This foot of an assembly arm carries the shoulder drive and houses the cabling. Datum: shoulder axis at table level, x forward. The table has M12 threads at x -207 and 81, y ±124, and 8 mm dowels at (-170, -124) and (44, 124).

The drive's 141.8 mm flange lands at z 199, held from below by twelve M6 on a 128 mm circle; its motor, 104 mm over corners, hangs to z 89 and must come out downward together with its 112 mm flange. A 91 mm cable swivel sits at x -172, z 217, on four M3 on a 77 mm circle, with two M12 x 1 air unions beside it. Plates close the rear (170 x 152 mm at x -230, centred at z 106) and the bottom (340 x 220 mm). An M4 earth screw goes into the drive's seat from below at (-64, 0).

The arm sweeps at z 207 (its lid's screw heads at z 204.8), its flanks 79 mm out at the axis and 64.5 mm at 470 mm. It must meet a replaceable buffer round the swivel just past ±130°, and solid metal at 134°. Peak torque is 395 N m, in a crash about 2.7 kN m; tipping moment 235 N m. Indoors; 400 a year.

The base has to be stiff, hollow and open on three sides, and it never moves, so weight does no harm. That suits a cored sand casting in iron, and 400 a year carries the pattern.

Walls are about 12 mm with 1° of draft outside and 1.5° in the core. Under the drive a 156 mm boss leaves a 14 mm seat, faced from behind for the screw heads. The foot is 354 x 284 x 28 mm; M12 heads sink 13 mm and keep 15 mm of iron below them. The dowels stand 328 mm apart, so a crash's torque loads each with 2.7/0.328 = 8.2 kN, if the screws' friction gives no help.

A pad rises at the rear to z 217, into the arm's sweep. Its head is cut down 13 mm round an 84 mm boss, which seats the buffer. Both pad corners are milled parallel to the arm's flank at 134°, so it lands on a face.

The bottom recess is 6 mm deep, which keeps the plate's screw heads off the table.

The model, in FreeCAD:

```python
"""Base."""

import math

import FreeCAD as App
import Part
from FreeCAD import Vector

INNER_L = 470
ZERO_W, ZERO_DEPTH, ZERO_L = 6, 3, 36  # at the shoulder's zero, a 6 mm key slides into this slot and its twin in the arm's underside
PITCH = {3: 0.5, 4: 0.7, 5: 0.8, 6: 1, 8: 1.25}  # ISO metric coarse
TAP_DRILL = {3: 2.5, 4: 3.3, 5: 4.2, 6: 5, 8: 6.8}
CLEAR = {3: 3.4, 4: 4.5, 5: 5.5, 6: 6.6, 8: 9, 12: 13.5}
THREAD = {3: 9, 4: 9, 5: 14, 6: 14, 8: 19}  # depth of blind threads
COUNTERBORE = {3: 6, 4: 8, 5: 9.5, 8: 14, 12: 20}
DRAFT, CORE_DRAFT, STOCK = 1, 1.5, 3  # sand castings
LEAD_IN = 0.5
SLIP = 0.02
FOOT_REAR, FOOT_FRONT, FOOT_W, FOOT_T, FOOT_CORNER = -236, 118, 284, 28, 15
BOLT_XS, BOLT_Y, BOLT_SINK = (-207, 81), 124, 13  # four M12 cap screws into the table
BODY_X, BODY_R, DECK_Z, DECK_ROUND, BODY_BLEND = 6, 107, 203, 14, 4
CONDUIT_X, PAD_R, PAD_Z = -172, 48, 217
PAD_CORNER_X, PAD_FLANK = -197, [(-183, 89), (-200, 73), (-184, 40)]  # the pad's flanks run from the rear corners, round the air unions, to its head
HARD_STOP, HARD_STOP_XS, HARD_STOP_CUT = 134, (180, 220), 12  # the link's angle and the stretch of its flank at which it lands on a corner of the pad
THROAT_D, THROAT_FLARE, NUT_ROOM = 50, 14, 8  # the harness's way through the pad, flared below
AIR_BASE = [(-173, -57), (-186, -70)]  # set back, out of the way of a link that overruns into its buffer
STOP_NOSE, STOP_T = 9, 13  # the pad's head is the shoulder's buffer: a band of nylon round an iron boss, which a crash crushes
STOP_BOSS_D = 84
STOP_TAIL = 5
STOP_GAP = 0.5
FOOT_DOWELS, FOOT_DOWEL_D, FOOT_DOWEL_DEPTH = [(-170, -BOLT_Y), (44, BOLT_Y)], 8, 12  # 8 H7, for two dowels in the table
ROOM_R, ROOM_REAR, ROOM_Z = 96, -220, 190
DECK_BOSS_D, DECK_UNDER, DECK_BORE = 156, 185, 114
PANEL_X, PANEL_Z, PANEL_W, PANEL_H, PANEL_CORNER = -230, 106, 170, 152, 9
WINDOW_W, WINDOW_H = 140, 128
PANEL_SCREWS = [(y, z) for y in (-78, 78) for z in (-66, 0, 66)]
BOTTOM_X, BOTTOM_L, BOTTOM_W, BOTTOM_CORNER, BOTTOM_SINK = -59, 340, 220, 12, 6
BOTTOM_RECESS, PANEL_RECESS, REAR_WALL = (BOTTOM_L + 1, BOTTOM_W + 1, BOTTOM_CORNER), (PANEL_W + 4, PANEL_H + 4, PANEL_CORNER + 2), 17
BOTTOM_SCREWS = [(BOTTOM_X + x, y) for x in (-120, 0, 120) for y in (-103, 103)]
J1_D = 142
ADAPTER_Z = 199
ADAPTER_PCD = 128
ADAPTER_N = 12
BEAM_W = 158
BEAM_TIP_W = 129
UNION_D = 12
RING_PCD = 77
SWIVEL_HOLE = 64
DECK_EARTH = (-ADAPTER_PCD / 2, 0)
FLIP = App.Rotation(Vector(1, 0, 0), 180)
AXIS = [(0, 0)]


def lean(height, angle=DRAFT):
    return height * math.tan(math.radians(angle))


def circle_of(pcd, count, start=0, x=0):
    turns = [math.radians(start + 360 * k / count) for k in range(count)]
    return [(x + pcd / 2 * math.cos(t), pcd / 2 * math.sin(t)) for t in turns]


def shifted(points, dx):
    return [(x + dx, y) for x, y in points]


def mirrored(points):
    return [(x, -y) for x, y in points]


def above(z, points=AXIS):
    return [App.Placement(Vector(x, y, z), App.Rotation()) for x, y in points]


def below(z, points=AXIS):
    return [App.Placement(Vector(x, y, z), FLIP) for x, y in points]


def outline(corners, z=0, inset=0):
    """Closed wire round corners (x, y, radius), counterclockwise, moved inwards by the inset."""
    points = [Vector(x, y, z) for x, y, _ in corners]
    stops = []
    for k, (_, _, radius) in enumerate(corners):
        a = (points[k] - points[k - 1]).normalize()
        b = (points[(k + 1) % len(points)] - points[k]).normalize()
        turn = a.cross(b).z
        corner = points[k] + (b - a) * (inset / turn)
        if radius:
            r = radius - math.copysign(inset, turn)
            cut = r * abs(turn) / (1 + a.dot(b))
            middle = corner + (b - a).normalize() * (math.hypot(r, cut) - r)
            stops.append((corner - a * cut, middle, corner + b * cut))
        else:
            stops.append((corner,))
    edges = []
    for k, stop in enumerate(stops):
        edges.append(Part.LineSegment(stops[k - 1][-1], stop[0]).toShape())
        if len(stop) == 3:
            edges.append(Part.Arc(*stop).toShape())
    return Part.Wire(edges)


def rectangle(length, width, radius, x=0):
    return [(x + i * length / 2, j * width / 2, radius) for i, j in ((-1, -1), (1, -1), (1, 1), (-1, 1))]


def prism(corners, z, height):
    return Part.Face(outline(corners, z)).extrude(Vector(0, 0, height))


def drafted(corners, z, height):
    return Part.makeLoft([outline(corners, z), outline(corners, z + height, lean(height))], True, True)


def slot(line, width, z, height):
    """Slot with round ends about both ends of its middle line."""
    a, b = [Vector(x, y, z) for x, y in line]
    along = (b - a).normalize() * (width / 2)
    side = Vector(-along.y, along.x, 0)
    wire = Part.Wire([
        Part.LineSegment(a - side, b - side).toShape(),
        Part.Arc(b - side, b + along, b + side).toShape(),
        Part.LineSegment(b + side, a + side).toShape(),
        Part.Arc(a + side, a - along, a - side).toShape(),
    ])
    return Part.Face(wire).extrude(Vector(0, 0, height))


def bore(places, d, depth, lead_in=0):
    tools = [Part.makeCylinder(d / 2, depth, Vector(0, 0, -depth))]
    if lead_in:
        tools.append(Part.makeCone(d / 2, d / 2 + lead_in, lead_in, Vector(0, 0, -lead_in)))
    return [tool.transformed(place.toMatrix()) for place in places for tool in tools]


def drill_depth(m, thread):
    return thread + 3 * PITCH[m]


def tapped(places, m, thread=None):
    thread = thread or THREAD[m]
    return bore(places, m, thread) + bore(places, TAP_DRILL[m], drill_depth(m, thread))


def reamed(places, d, depth):
    return bore(places, d, depth) + bore(places, round(d - 0.2, 1), depth + 1)


def flats_at(part, z):
    return [face for face in part.Faces if abs(face.CenterOfMass.z - z) < SLIP]


def zero_line(d, x=0):
    """Middle line of a zero slot, from this diameter out to the left."""
    return [(x, d / 2 + ZERO_L), (x, d / 2)]


def zero_slot(line, z):
    return slot(line, ZERO_W, z - ZERO_DEPTH, 2 * ZERO_DEPTH)


def beam_half(x):
    return (BEAM_W + (BEAM_TIP_W - BEAM_W) * x / INNER_L) / 2


CONDUIT_AT = [(CONDUIT_X, 0)]
TABLE_BOLTS = [(x, y) for x in BOLT_XS for y in (-BOLT_Y, BOLT_Y)]
ADAPTER_HOLES = circle_of(ADAPTER_PCD, ADAPTER_N, 180 / ADAPTER_N)
SHOULDER_ZERO = zero_line(J1_D)
RING_HOLES = circle_of(RING_PCD, 4)
PANEL = App.Placement(Vector(PANEL_X, 0, PANEL_Z), App.Rotation(Vector(0, -1, 0), Vector(0, 0, 1), Vector(-1, 0, 0)))


def base_skin():
    """Outside of the base casting, with stock under the foot and on the pad."""
    top_r, pad_root = BODY_R - lean(DECK_Z - FOOT_T), DECK_Z - DECK_ROUND - 2
    half = Part.Face(outline([
        (0, FOOT_T - 4, 0),
        (BODY_R + BODY_BLEND + 0.2, FOOT_T - 4, 0),
        (BODY_R + BODY_BLEND, FOOT_T, 0),
        (BODY_R, FOOT_T, BODY_BLEND),
        (top_r, DECK_Z, DECK_ROUND),
        (0, DECK_Z, 0),
    ]))
    half.Placement = App.Placement(Vector(BODY_X, 0, 0), App.Rotation(Vector(1, 1, 1), 120))
    front = half.revolve(Vector(BODY_X, 0, 0), Vector(0, 0, -1), 180)
    side = half.extrude(Vector(FOOT_REAR - BODY_X, 0, 0))
    skin = front.fuse([side, side.mirror(Vector(0, 0, 0), Vector(0, 1, 0))]).removeSplitter()

    y = BODY_R - lean(pad_root - FOOT_T)
    flank = [(FOOT_REAR, y), (PAD_CORNER_X, y), *PAD_FLANK]
    corners = [(px, py, 8 if (px, abs(py)) == PAD_FLANK[1] else 0) for px, py in mirrored(flank) + flank[::-1]]
    pad_h = PAD_Z + STOCK - pad_root
    pad = drafted(corners, pad_root, pad_h)
    head = Part.makeCone(PAD_R + lean(pad_h), PAD_R, pad_h, Vector(CONDUIT_X, 0, pad_root))
    skin = skin.fuse(pad).fuse(head).removeSplitter()

    plan = rectangle(FOOT_FRONT - FOOT_REAR, FOOT_W, FOOT_CORNER, (FOOT_FRONT + FOOT_REAR) / 2)
    skin = skin.common(drafted(plan, -STOCK, PAD_Z + 3 * STOCK))
    foot = drafted(plan, -STOCK, FOOT_T + STOCK)
    foot = foot.makeFillet(2.5, [e for e in foot.Edges if e.CenterOfMass.z > FOOT_T - SLIP])
    return skin.fuse(foot).removeSplitter()


def room_outline(z, inset=0):
    r, corner = ROOM_R - inset, 15 - inset
    x, y = ROOM_REAR + 15, ROOM_R - 15
    bend = corner * math.sqrt(0.5)
    return Part.Wire([
        Part.Arc(Vector(BODY_X, -r, z), Vector(BODY_X + r, 0, z), Vector(BODY_X, r, z)).toShape(),
        Part.LineSegment(Vector(BODY_X, r, z), Vector(x, r, z)).toShape(),
        Part.Arc(Vector(x, r, z), Vector(x - bend, y + bend, z), Vector(x - corner, y, z)).toShape(),
        Part.LineSegment(Vector(x - corner, y, z), Vector(x - corner, -y, z)).toShape(),
        Part.Arc(Vector(x - corner, -y, z), Vector(x - bend, -y - bend, z), Vector(x, -r, z)).toShape(),
        Part.LineSegment(Vector(x, -r, z), Vector(BODY_X, -r, z)).toShape(),
    ])


def base_room():
    """The cored room of the base, with the rear panel's window and seat and both openings in the deck."""
    room = Part.makeLoft([room_outline(-STOCK), room_outline(ROOM_Z, lean(ROOM_Z + STOCK, CORE_DRAFT))], True, True)
    room = room.makeFillet(5, [e for e in room.Edges if e.CenterOfMass.z > ROOM_Z - SLIP])
    room = room.cut(Part.makeCone(DECK_BOSS_D / 2 - 6, DECK_BOSS_D / 2, ROOM_Z - DECK_UNDER + STOCK, Vector(0, 0, DECK_UNDER - STOCK)))
    for x, d in ((0, DECK_BORE), (CONDUIT_X, THROAT_D)):
        room = room.fuse(Part.makeCylinder(d / 2 - STOCK, 50, Vector(x, 0, PAD_Z + STOCK - 50)))
    room = room.fuse(Part.makeCone(THROAT_D / 2 - STOCK + THROAT_FLARE, THROAT_D / 2 - STOCK, THROAT_FLARE, Vector(CONDUIT_X, 0, ROOM_Z)))
    window = prism(rectangle(WINDOW_W, WINDOW_H, 8), -20, 20)
    seat = prism(rectangle(*PANEL_RECESS), 0, 20)
    for opening in (window, seat):
        room = room.fuse(opening.transformed(PANEL.toMatrix()))
    return room.removeSplitter()


def stop_seat(hole, gap=0.0):
    line = shifted([(-STOP_TAIL, 0), (STOP_NOSE, 0)], CONDUIT_X)
    band = slot(line, 2 * (PAD_R + gap), PAD_Z - STOP_T, STOP_T)
    return band.cut(Part.makeCylinder(hole / 2, STOP_T, Vector(CONDUIT_X, 0, PAD_Z - STOP_T)))


def hard_stop_lines():
    """Middle lines of the cuts that face both corners of the pad parallel to the link's flank."""
    turn = App.Rotation(Vector(0, 0, 1), HARD_STOP)
    ends = [turn.multVec(Vector(x, beam_half(x) - HARD_STOP_CUT / 2, 0)) for x in HARD_STOP_XS]
    line = [(end.x, end.y) for end in ends]
    return line, mirrored(line)


base = base_skin().cut(base_room())
base = base.common(Part.makeBox(FOOT_FRONT - FOOT_REAR, FOOT_W, PAD_Z, Vector(FOOT_REAR, -FOOT_W / 2, 0)))

# foot
cuts = [prism(rectangle(*BOTTOM_RECESS, BOTTOM_X), 0, BOTTOM_SINK)]
cuts += tapped(below(BOTTOM_SINK, BOTTOM_SCREWS), 4)
cuts += bore(below(0, TABLE_BOLTS), CLEAR[12], FOOT_T)
cuts += bore(above(FOOT_T, TABLE_BOLTS), COUNTERBORE[12], BOLT_SINK, LEAD_IN)
cuts += reamed(below(0, FOOT_DOWELS), FOOT_DOWEL_D, FOOT_DOWEL_DEPTH)
base = base.cut(cuts).removeSplitter()

# seat of the shoulder drive, faced from behind for the screw heads
cuts = bore(above(DECK_Z), J1_D, DECK_Z - ADAPTER_Z, LEAD_IN)
cuts += bore(above(DECK_Z), DECK_BORE, DECK_Z - DECK_UNDER)
cuts += bore(above(DECK_UNDER), DECK_BOSS_D, 2 * STOCK)
cuts += bore(above(ADAPTER_Z, ADAPTER_HOLES), CLEAR[6], ADAPTER_Z - DECK_UNDER)
cuts += bore(above(ADAPTER_Z, [DECK_EARTH]), 4, ADAPTER_Z - DECK_UNDER)
cuts.append(zero_slot(SHOULDER_ZERO, DECK_Z))
base = base.cut(cuts).removeSplitter()

# conduit pad, with the buffer's seat and the hard stops, and air ports
cuts = [stop_seat(STOP_BOSS_D, STOP_GAP)]
cuts += [slot(line, HARD_STOP_CUT, PAD_Z - STOP_T, STOP_T) for line in hard_stop_lines()]
cuts += bore(above(PAD_Z, CONDUIT_AT), SWIVEL_HOLE, NUT_ROOM)
cuts += bore(above(PAD_Z, CONDUIT_AT), THROAT_D, PAD_Z - ROOM_Z)
cuts += tapped(above(PAD_Z, shifted(RING_HOLES, CONDUIT_X)), 3)
cuts += bore(above(DECK_Z, AIR_BASE), UNION_D, DECK_Z - ROOM_Z + 1)
base = base.cut(cuts).removeSplitter()

# rear panel
base = base.cut(bore([PANEL * p for p in above(0, PANEL_SCREWS)], 4, REAR_WALL)).removeSplitter()

# the milled edges of foot, pad and boss are broken
base = base.makeChamfer(LEAD_IN, [edge for z in (0, PAD_Z) for face in flats_at(base, z) for edge in face.OuterWire.Edges])

result = base
Part.show(result)
```
